Dishes weighing up to 10 kg ride on this tray in a restaurant robot. It lies on a steel shelf, 392 x 376 x 3 mm, between two pillars 405 mm apart. Heights are from the shelf's top face; x runs rearward and y sideways from the robot's middle.

The shelf reaches from x -192 to 200. Two windows are cut through it, each 104 mm along x and 330 mm along y, with their middles at x -80 and 88, y 0. It has M3 threads at x -160 and 176, y ±150, and a 5.5 mm hole at x 4, y 0. Four screw heads stand 2.2 mm high at x -157 and 167, y ±181. The shelf's side rails rise to 20 mm, with their outer faces at y ±202, and should not be seen or touched from above.

A 2 mm silicone mat will cover the floor. We want at least 400 x 340 mm for dishes, and at most 520 mm of length. It is wiped many times a day and shipped at down to -20 °C. Yearly need: 12,000.

The steel shelf carries the weight, so the tray can be a thin skin: 2.5 mm PC-ABS, injection moulded. Low ribs on a 54 x 80 mm grid stand on the shelf and pass the load straight down wherever steel lies under them.

Over the shelf's windows the floor itself spans 104 mm. At worst all 98 N stand there on a small foot, in the middle of a strip 100 mm wide that rests freely on both edges. The moment is 98 x 104 / 4 = 2,550 N mm and the stress 24 MPa, against about 50 MPa at yield, so the floor holds. With a modulus of 2,300 MPa the strip would sag about 8 mm; the floor beside it helps, and a dish with a foot wider than 104 mm also reaches the steel.

It measures 490 x 404 mm, which just fills the space between the pillars and leaves 443 x 385 mm for dishes. The side rims rise to 23 mm and reach over the rails with half a millimetre to spare. The ends are only 9 mm high, so hands reach the plates easily from front and rear. The front edge has a notch, 27 mm deep.

A peg in the shelf's middle hole locates the tray. The four M3 screws stand in slots that point at the peg and give 0.8 mm each way. From 20 to -20 °C the plastic shrinks about 0.6 mm more than the steel at the screws. Their heads are sunk, and the mat hides them.

Shallow pockets underneath clear the shelf's screw heads.

The part in CadQuery (millimetres):

```python
"""Tray. z = 0 is the underside of the steel shelf, here called the carrier; the brief's heights start at its top face, z = 3."""

import math
import cadquery as cq

DRAFT = 1
TRAY_L, TRAY_W, TRAY_R = 490, 404, 50
TRAY_WALL, TRAY_FLOOR, TRAY_EDGE, TRAY_RIM, TRAY_SEAT = 2.5, 7, 12, 26, 2
NOTCH = (76, 52, 27)  # half width at the mouth and at the root, depth
RIM_RAMPS = (-204, -176, 194, 222)
CARRIER_T = 3
CARRIER_X = (-192, 200)
CARRIER_SCREWS_X = (-157, 167)
CARRIER_SCREW_Y = 181
TRAY_PEG = (4, 0)  # locates the tray on its carrier
TRAY_FIXINGS = [(x, y) for x in (-160, 176) for y in (-150, 150)]  # under the mat
M3, M4, M5 = 3, 4, 5
CLEAR = {M3: 3.4, M4: 4.5, M5: 5.5}
SLOT_PLAY, HEAD_WELL = 0.8, 6.6  # each way in the screw slots of the large mouldings; the width of the well round an M3 button head
BOTH = (-1, 1)
DOWNWARD = (0, 0, -1)


def tan(degrees):
    return math.tan(math.radians(degrees))


def peg(at, way, length, d, draft):
    """A round boss, pin or hole: d across at its start, widening by the draft."""
    cone = cq.Solid.makeCone(d / 2, d / 2 + length * tan(draft), length, cq.Vector(*at), cq.Vector(*way))
    return cq.Workplane(obj=cone)


def rounded(points, radii):
    """A polygon with one radius for each corner."""
    corners, runs = [cq.Vector(*p) for p in points], []
    for k, (here, r) in enumerate(zip(corners, radii)):
        back = (corners[k - 1] - here).normalized()
        on = (corners[(k + 1) % len(corners)] - here).normalized()
        half = back.getAngle(on) / 2
        reach = r / math.tan(half)
        runs.append((here + back * reach, here + (back + on).normalized() * (r / math.sin(half) - r), here + on * reach))
    edges = []
    for run, following, r in zip(runs, runs[1:] + runs[:1], radii):
        if r:
            edges.append(cq.Edge.makeThreePointArc(*run))
        edges.append(cq.Edge.makeLine(run[2], following[0]))
    return cq.Wire.assembleEdges(edges)


def inset(points, by):
    """The corners of an anticlockwise polygon whose sides are moved inward."""
    corners, out = [cq.Vector(*p) for p in points], []
    for k, here in enumerate(corners):
        before = (here - corners[k - 1]).normalized()
        after = (corners[(k + 1) % len(corners)] - here).normalized()
        reach = by / (1 + before.dot(after))
        out.append((here.x - (before.y + after.y) * reach, here.y + (before.x + after.x) * reach))
    return out


def across(points, y0, y1):
    """A prism along y on a polygon of x and z."""
    return cq.Workplane("XZ", origin=(0, y1, 0)).polyline(points).close().extrude(y1 - y0)


def along(points, x0, x1):
    """A prism along x on a polygon of y and z."""
    return cq.Workplane("YZ", origin=(x0, 0, 0)).polyline(points).close().extrude(x1 - x0)


def radial_slots(spots, middle, z, d, depth, draft):
    """Upright slots that all point at one middle: they keep a moulding in its place, and take up the scatter of its shrinkage."""
    return [
        cq.Workplane(cq.Plane((x, y, z), (x - middle[0], y - middle[1], 0), (0, 0, 1)))
        .slot2D(2 * SLOT_PLAY + d, d)
        .extrude(depth, taper=-draft)
        for x, y in spots
    ]


def tray_outline(z, by):
    x, y, (mouth, root, depth) = TRAY_L / 2, TRAY_W / 2, NOTCH
    corners = [(-x, -y), (x, -y), (x, y), (-x, y), (-x, mouth), (depth - x, root), (depth - x, -root), (-x, -mouth)]
    return rounded([(a, b, z) for a, b in inset(corners, by)], [TRAY_R - by] * 4 + [18 - by, 14 + by, 14 + by, 18 - by])


def tray_prism(low, by_low, high, by_high):
    return cq.Workplane(obj=cq.Solid.makeLoft([tray_outline(low, by_low), tray_outline(high, by_high)], True))


def tray_side_view(sink=0.0):
    """Low at both ends, with the high rim between its ramps."""
    a, b, c, d = RIM_RAMPS
    outline = [(-260, -9), (260, -9), (260, TRAY_EDGE), (d, TRAY_EDGE), (c, TRAY_RIM), (b, TRAY_RIM), (a, TRAY_EDGE), (-260, TRAY_EDGE)]
    profile = rounded([(x, -220, z) for x, z in inset(outline, sink)], [0, 0, 0, 12, 20, 20, 12, 0])
    return cq.Workplane(obj=cq.Solid.extrudeLinear(profile, [], cq.Vector(0, 440, 0)))


def tray_room(wall):
    """The hollow under the floor and in the rim; it is open at the sides, where the rails lie under the lip."""
    sides = across([(CARRIER_X[0] - 1, -1), (CARRIER_X[1] + 1, -1), (CARRIER_X[1] + 0.5, 30), (CARRIER_X[0] - 0.5, 30)], -215, 215)
    return (
        tray_prism(-1, wall, TRAY_RIM, wall + 0.5)
        .union(sides)
        .intersect(tray_side_view(wall))
        .cut(tray_prism(TRAY_FLOOR - wall, 9.7 - wall, TRAY_RIM + 2, 8.2 - wall))
    )


def carrier_screws():
    return [(x, s * CARRIER_SCREW_Y) for s in BOTH for x in CARRIER_SCREWS_X]


def tray_wells():
    return [well for rise, d, draft in ((0, CLEAR[M3], 0), (TRAY_SEAT, HEAD_WELL, 2)) for well in radial_slots(TRAY_FIXINGS, TRAY_PEG, CARRIER_T + rise, d, 6, draft)]


def rib(at):
    return [(at - 0.7, CARRIER_T), (at + 0.7, CARRIER_T), (at + 0.8, TRAY_FLOOR - 2), (at - 0.8, TRAY_FLOOR - 2)]


def make_tray():
    room = tray_room(TRAY_WALL)
    # ribs and bosses
    for x in range(-184, 201, 54):
        room = room.cut(across(rib(x), -193, 193))
    for y in (-120, -40, 40, 120):
        room = room.cut(along(rib(y), -250, 250))
    room = room.cut(peg((*TRAY_PEG, 0), (0, 0, 1), 8, 4.6, DRAFT))
    for boss in radial_slots(TRAY_FIXINGS, TRAY_PEG, CARRIER_T, 10, 6, 2):
        room = room.cut(boss)

    tray = (
        tray_prism(0, 0, TRAY_RIM + 1, 0.5)
        .intersect(tray_side_view())
        .cut(tray_prism(TRAY_FLOOR, 9.6, TRAY_RIM + 2, 8.2))
        .cut(room)
    )
    for well in tray_wells():
        tray = tray.cut(well)
    for x, y in carrier_screws():
        tray = tray.cut(peg((x, y, TRAY_FLOOR - TRAY_WALL + 0.9), DOWNWARD, 1, 11, 30))  # room for the screws' heads
    return tray


result = make_tray()
```
